This is the left wall, seen from the front, of a bedding drawer that rolls on a hard floor indoors; the full drawer weighs about 170 N on four castors, and 6,000 of these walls are needed a year. It runs 387 mm from the front to the back, and from the front's inner face and the wall's lower edge it meets: two cam bolts at heights of 60 and 170 mm, for 15 x 13 mm cams with axes 34 mm back; an 8 mm dowel at 115 mm, standing out 24 mm; a 12 mm back held by 40 mm screws at 60 and 170 mm; a 4 mm floor between 25 and 29 mm that enters 5.5 mm; and two castors beneath, centred 50 and 337 mm back, each on two 3.5 x 20 mm screws 54 mm apart. Bedding needs 160 mm above the floor, and the front is 241 mm high.

The cams and castors both call for a thick wall. At 18 mm, a cam seat 13.5 mm deep leaves 4.5 mm outside it, and the castor screws have about 7 mm of wood to each side. I take plywood, which keeps its shape across the height and can stay bare inside a drawer.

The wall is 210 mm high. That gives 181 mm above the floor and keeps the top edge 31 mm below the front's, out of sight.

The cam seats open on the inner face, where a screwdriver reaches them. An 8 mm bore from the front end lets each bolt in, and the dowel between them locates the wall while the cams clamp.

The floor's groove is 4.5 mm wide and 6 mm deep, a third of the thickness. It runs right through to the back, so the floor can slide in after the front is on. The castor pilots stop at 19 mm, below the groove. The long edges are eased to 1.5 mm.

CAD program (CadQuery, mm):

```python
"""Left drawer side."""

import cadquery as cq

EASE = 1.5  # radius on the edges that a hand meets
SHEET_FIT = 0.5
GLUE_ROOM = 1  # spare depth past the dowel's end
LEDGE_W = 25
BOX_D = 387
BOX_H = 210
SIDE_T, BACK_T, BOTTOM_T = 18, 12, 4
STIFFENER_H = LEDGE_W
FLOOR_GROOVE_W = BOTTOM_T + SHEET_FIT
FLOOR_GROOVE_D = 6
FLOOR_Z = STIFFENER_H + BOTTOM_T / 2
FIXING_ZS = (60, 170)  # cams at the front, screws at the back
SIDE_DOWEL_Z = sum(FIXING_ZS) / 2
DOWEL_D = 8
DOWEL_L = 35
DOWEL_SHORT = 11  # a dowel's length in the face of a board
LONG_SCREW = 40
SHORT_SCREW = 20
PILOT = 2.5
CAM_D = 15
CAM_H = 13
CAM_REACH = 34
CASTOR_T = 2
CASTOR_PITCH = 54
DRAWER_CASTOR_IN = 50


def row(count, pitch):
    return [(k - (count - 1) / 2) * pitch for k in range(count)]


CASTOR_HOLES = row(2, CASTOR_PITCH)
DRAWER_CASTOR_YS = (DRAWER_CASTOR_IN, BOX_D - DRAWER_CASTOR_IN)
END_BORE = DOWEL_L - DOWEL_SHORT + GLUE_ROOM
DRAWER_CASTOR_PILOT = SHORT_SCREW - CASTOR_T + 1


def face(body, selector):
    """Workplane on a face of the body, with its origin in line with the part's."""
    return body.faces(selector).workplane(origin=(0, 0, 0))


inner = SIDE_T / 2
side = (
    cq.Workplane("XY")
    .box(SIDE_T, BOX_D, BOX_H, centered=(True, False, False))
    .edges("|Y")
    .fillet(EASE)
)
groove = (
    cq.Workplane("XY")
    .box(2 * FLOOR_GROOVE_D, BOX_D, FLOOR_GROOVE_W)
    .translate((inner, BOX_D / 2, FLOOR_Z))
)
side = side.cut(groove)
side = (
    face(side, ">X")
    .pushPoints([(CAM_REACH, z) for z in FIXING_ZS])
    .hole(CAM_D, CAM_H + 0.5)
)
side = face(side, "<Y").pushPoints([(0, z) for z in FIXING_ZS]).hole(DOWEL_D, CAM_REACH)
side = face(side, "<Y").pushPoints([(0, SIDE_DOWEL_Z)]).hole(DOWEL_D, END_BORE)
side = (
    face(side, ">Y")
    .pushPoints([(0, z) for z in FIXING_ZS])
    .hole(PILOT, LONG_SCREW - BACK_T + 1)
)
# seen from below, the workplane's y runs towards the front
side = (
    face(side, "<Z")
    .pushPoints([(0, -(y + dy)) for y in DRAWER_CASTOR_YS for dy in CASTOR_HOLES])
    .hole(PILOT, DRAWER_CASTOR_PILOT)
)

result = side
```
